For the first stage of a toy-car gearbox I need the gear that sits on the motor. The motor's shaft is 2 mm and stands 8.8 mm out of its front face, which is your datum. The outermost 3.6 mm are knurled up to 2.2 mm, and you must hold there without glue, pressed on by hand tool.

You drive a 25-tooth crown gear at 3.125:1, module 0.5. Its axis crosses yours at right angles, 14.8 mm from the datum. Its teeth lie 7.6 to 8.7 mm from the datum, with tips 1.65 mm and roots 2.8 mm below your axis. Another gear on the crown's axis has a hub that begins 11.6 mm from the datum, and a wheel that reaches over you to 6.7 mm from the datum, 3.3 mm above your axis.

The motor runs at up to 9600 rpm and stalls at 2.5 mN m. We use 40,000 a year, lightly greased.

Eight teeth give the ratio. At module 0.5 that is a 4 mm pitch circle round a 2 mm shaft, so the wall decides the shape. I shift the teeth by +0.4, which raises the root to 3.05 mm. With a 1.95 mm bore, 0.55 mm is left. The tips are 5.2 mm across and clear the crown's roots by 0.2 and the wheel above by 0.7.

The knurl's ribs cut into that thin wall, so I mould it in nylon, which stretches further than acetal before it splits. The load itself is small: 2.5 / 2 = 1.25 N at the teeth.

The gear is 4.8 mm long and sits from 4.8 to 9.6 mm in front of the motor, so the crown's teeth fall fully within it. The bore is blind, 4.0 mm deep. It takes the whole knurl, and the closed end gives the press a stop and the mould a place for its gate. A countersink at the mouth centres the shaft.

CAD program (build123d, mm):

```python
"""Motor pinion: z = 0 is its closed end, 9.6 in front of the motor's front face, and +z points to the motor.

CASE_FRONT (the motor's front face) and PINION_X (the closed end) are measured from the gearbox's output axis.
"""

import math
from build123d import *

SIDES = (-1, 1)  # the two flanks of a tooth
CASE_FRONT = 26.2
MOTOR_SHAFT = 2
MOTOR_SHAFT_L = 8.8
MODULE, PRESSURE_ANGLE, BACKLASH = 0.5, 20, 0.08
MOTOR_FORM = (0.8, 1.35)
PINION_Z = 8
PINION_SHIFT = 0.4
PINION_L, PINION_X, PINION_BORE = 4.8, 16.6, 1.95


def polar(radius, degrees):
    return (radius * math.cos(math.radians(degrees)), radius * math.sin(math.radians(degrees)))


def gear_outline(teeth, form, shift=0.0):
    """Involute teeth, the first on +x."""
    pitch, angle = MODULE * teeth / 2, math.radians(PRESSURE_ANGLE)
    base, root, tip = pitch * math.cos(angle), pitch - (form[1] - shift) * MODULE, pitch + (form[0] + shift) * MODULE
    thickness = MODULE * (math.pi / 2 + 2 * shift * math.tan(angle)) - BACKLASH

    def half(radius):
        rolled = math.acos(min(1, base / radius))
        return math.degrees(thickness / (2 * pitch) + math.tan(angle) - angle - math.tan(rolled) + rolled)

    foot = root + 0.2 * MODULE  # the root is rounded from here down
    start = base if base > foot + 0.05 else foot
    flank = (start, (start + tip) / 2, tip)
    with BuildSketch() as outline:
        with BuildLine():
            for k in range(teeth):
                middle = 360 * k / teeth
                for s in SIDES:
                    ThreePointArc(*[polar(r, middle + s * half(r)) for r in flank])
                    if start > foot:
                        Line(polar(foot, middle + s * half(start)), polar(start, middle + s * half(start)))
                Line(polar(tip, middle - half(tip)), polar(tip, middle + half(tip)))
                ThreePointArc(polar(foot, middle + half(start)), polar(root, middle + 180 / teeth), polar(foot, middle + 360 / teeth - half(start)))
        make_face()
    return outline.sketch


with BuildPart() as pinion:
    extrude(gear_outline(PINION_Z, MOTOR_FORM, PINION_SHIFT), PINION_L)
    with Locations((0, 0, PINION_L)):
        CounterSinkHole(PINION_BORE / 2, MOTOR_SHAFT / 2 + 0.25, PINION_X + PINION_L - (CASE_FRONT - MOTOR_SHAFT_L), 60)

result = pinion.part
```
